A helicopter's swashplate has a half that turns with the rotor. Please design it; 200 a year.

Datum: the swashplate's tilting centre, on the mast's axis. The mast is 20 mm in diameter, and the ring tilts up to 12° about the datum.

- Inside sits a spherical bearing, 35 mm outside, with a 12 mm wide race centred on the datum.
- Outside sits a thin ball bearing, 40 mm bore and 7 mm wide, centred 14 mm below the datum. It carries the half that stands still, and is held by a snap ring 1.5 mm thick for a 38.5 mm groove.
- Four link balls lie in the datum's plane, 44 mm from the axis and 90° apart. Each stands 5.5 mm off its seat on an M3 screw, pointing around the ring.

Two opposite links work the blades, and each can push or pull up to 267 N along the mast if the servos stall. It works in dust and spray.

Two bearing seats must share one axis, so this begins as a turned part. Its four arms are then milled from the same 7075 blank, which is anodised.

The spherical bearing presses into a 34.98 mm seat, 12 mm deep, against a shoulder. Below it a sleeve carries the thin bearing on a 40.01 mm journal, between a shoulder and the snap ring's groove. The sleeve's bore is 32 mm. At 12° of tilt its lower rim still clears the mast by about 1.3 mm.

Each arm is 8 x 8 mm and stands beside its radius, with the threaded face 5.5 mm off. The ball's centre then falls on the radius itself. A stalled link bends the arm where it leaves the ring: 267 N × 21.5 mm / 85 mm³ = 68 MPa, far below what 7075 stands. Fillets of 5.5 mm ease the corners and suit an ordinary end mill.

The model, in build123d:

```python
"""Turning ring."""

import math
from collections import namedtuple
from build123d import *

HORN_R = 44
BALL_STAND = 5.5
Z = Vector(0, 0, 1)
PITCHES = {2.5: 0.45, 3: 0.5, 4: 0.7, 5: 0.8, 6: 1, 8: 1.25, 10: 1.5, 36: 2}
LEAD_IN = 0.4  # chamfer at the mouth of each seat
Bore = namedtuple("Bore", "kind at along d depth through")


def put(at, z=Z, x=None):
    """A place whose z and x axes point the given ways."""
    return Location(Plane(origin=at, x_dir=x, z_dir=z))


def polar(r, angle, z=0):
    return Vector(r * math.cos(math.radians(angle)), r * math.sin(math.radians(angle)), z)


def tapped(at, along, d, depth, through=False):
    return Bore("tap", Vector(at), Vector(along), d, depth, through)


def sink(bores):
    """Cuts a table of holes into the piece being built; a blind thread is drilled three pitches deeper."""
    cutters = []
    for b in bores:
        r, mouth = b.d / 2, (b.d / 2 if b.through and b.kind != "seat" else 0.01)
        edge = [(r, -min(mouth, 0.5)), (r, b.depth), (0, b.depth)]
        if b.kind == "seat":
            edge[:1] = [(r + LEAD_IN + mouth, -mouth), (r, LEAD_IN)]
        if b.kind == "tap" and not b.through:
            core, deep = round(b.d - PITCHES[b.d] + 0.01, 1) / 2, b.depth + 3 * PITCHES[b.d]
            edge[2:] = [(core, b.depth), (core, deep), (0, deep + 0.6 * core)]
        if b.kind == "ream" and not b.through:
            edge[2:] = [(0, b.depth + 0.6 * r)]
        section = Face(Wire.make_polygon([(u, 0, v) for u, v in [(0, edge[0][1]), *edge]]))
        cutters.append(put(b.at, b.along) * Solid.revolve(section, 360, Axis.Z))
    if cutters:
        add(cutters, mode=Mode.SUBTRACT)


def broken(profile):
    """A half section (r, z) with its corners broken where a third number gives a chamfer."""
    points = []
    for k, (r, z, *size) in enumerate(profile):
        for u, v, *_ in (profile[k - 1], profile[(k + 1) % len(profile)]) if size else ():
            share = size[0] / math.hypot(u - r, v - z)
            points.append((r + (u - r) * share, z + (v - z) * share))
        points += [] if size else [(r, z)]
    return points


def turned(profile, bores=()):
    with BuildPart() as piece:
        with BuildSketch(Plane.XZ):
            Polygon(*broken(profile), align=None)
        revolve(axis=Axis.Z)
        sink(bores)
    return piece.part


def inside_corners(sketch):
    """The sharp inside corners of a sketch's outline."""
    face, found = sketch.faces()[0], []
    for corner in sketch.vertices():
        away = [(e.position_at(abs(end - 0.001)) - Vector(corner)).normalized() for e in face.outer_wire().edges() for end in (0, 1) if (e.position_at(end) - Vector(corner)).length < 0.001]
        between = away[0] + away[1]
        if between.length > 0.2 and not face.is_inside(Vector(corner) + between.normalized() * 0.2):
            found.append(corner)
    return found


SNAP_GROOVE = (19.25, -19.1, -17.5)  # for a snap ring SW 40: radius, from, to
TURNING_RING = [(16, -21), (20.005, -21, LEAD_IN), (20.005, SNAP_GROOVE[1]), SNAP_GROOVE[:2], SNAP_GROOVE[::2], (20.005, SNAP_GROOVE[2]),
                (20.005, -10.5), (21.5, -10.5), (21.5, 6, 0.3), (17.49, 6, LEAD_IN), (17.49, -6), (16, -6)]  # outside a 6808, inside a GE20
TURNING_RING_HOLES = [tapped(polar(HORN_R, a) + polar(BALL_STAND, a + 90), polar(1, a + 90), 3, 8, True) for a in range(0, 360, 90)]

with BuildPart() as piece:
    with BuildSketch() as plan:
        Circle(22.5)
        with PolarLocations(0, 4), Locations((HORN_R / 2 + 4, BALL_STAND + 4)):
            RectangleRounded(HORN_R, 8, 1)
        fillet(inside_corners(plan), 5.5)
        Circle(19, mode=Mode.SUBTRACT)
    extrude(amount=4, both=True)
    add(turned(TURNING_RING))
    sink(TURNING_RING_HOLES)

result = piece.part
```
